- Ties a divider's two legs together and sets their opening.
- Datum: the centre of a 1.5 mm cross pin in the first leg, with z toward the second leg. The part swings on this pin by up to 26° and must not turn about its own length.
- The pin crosses a pocket 2.2 mm wide and 5.4 mm long at its floor, which lies 1.8 mm behind the pin.
- The second leg has an opening 3.2 mm wide and at least 4.8 mm long. Closed, it spans z 3 to 9.5.
- A nut tapped M3 × 0.5 works between z 17.8 (inner end of its thread, closed) and z 79.5 (outer end, wide open).
- An end stop is screwed on last. Its face is at z 84.3, and it is tapped M3, 4.1 mm deep.
- Pull: 31 N at most. 3,000 a year.

The neighbours ask for a long M3 thread with a hinge at one end. I make both from one piece of C260 brass wire, which is ductile enough to be upset.

The upset end is milled to a flat eye, 2 mm thick and 3.4 mm wide. In the 2.2 mm pocket it can swing but not turn. Its end is round about the pin and clears the floor by 0.1 mm. The hole is 1.6 mm, free on the 1.5 mm pin.

The metal beside that hole is the weakest section: 3.2 mm², or 10 MPa at 31 N. Strength is no issue.

The flat ends at z 6.5 and the thread runs from there to z 87.6, so 3.3 mm enters the end stop without reaching the bottom of its thread. Wire this slender would bend away from a lathe tool, so a die head cuts the thread. A 0.3 mm chamfer starts the nut.

CAD program (CadQuery, mm):

```python
"""Screw."""

import cadquery as cq

THREAD = 3
CHAMFER = 0.3
BALL_AT, EYE_D, EYE_L = 87, 3.4, 6.5                    # lengths from the cross pin
SCREW_L = BALL_AT + 0.6
EYE_T, EYE_HOLE = 2, 1.6

eye = (
    cq.Workplane("XZ")
    .center(0, EYE_L)
    .slot2D(2 * EYE_L + EYE_D, EYE_D, 90)
    .center(0, -EYE_L)
    .circle(EYE_HOLE / 2)
    .extrude(EYE_T / 2, both=True)
)

thread = (
    cq.Workplane("XY", origin=(0, 0, EYE_L))
    .circle(THREAD / 2)
    .extrude(SCREW_L - EYE_L)
    .faces(">Z")
    .edges()
    .chamfer(CHAMFER)
)

screw = (
    cq.Workplane("XY")
    .cylinder(2 * EYE_L, EYE_D / 2)
    .intersect(eye)
    .union(thread)
)

result = screw
```
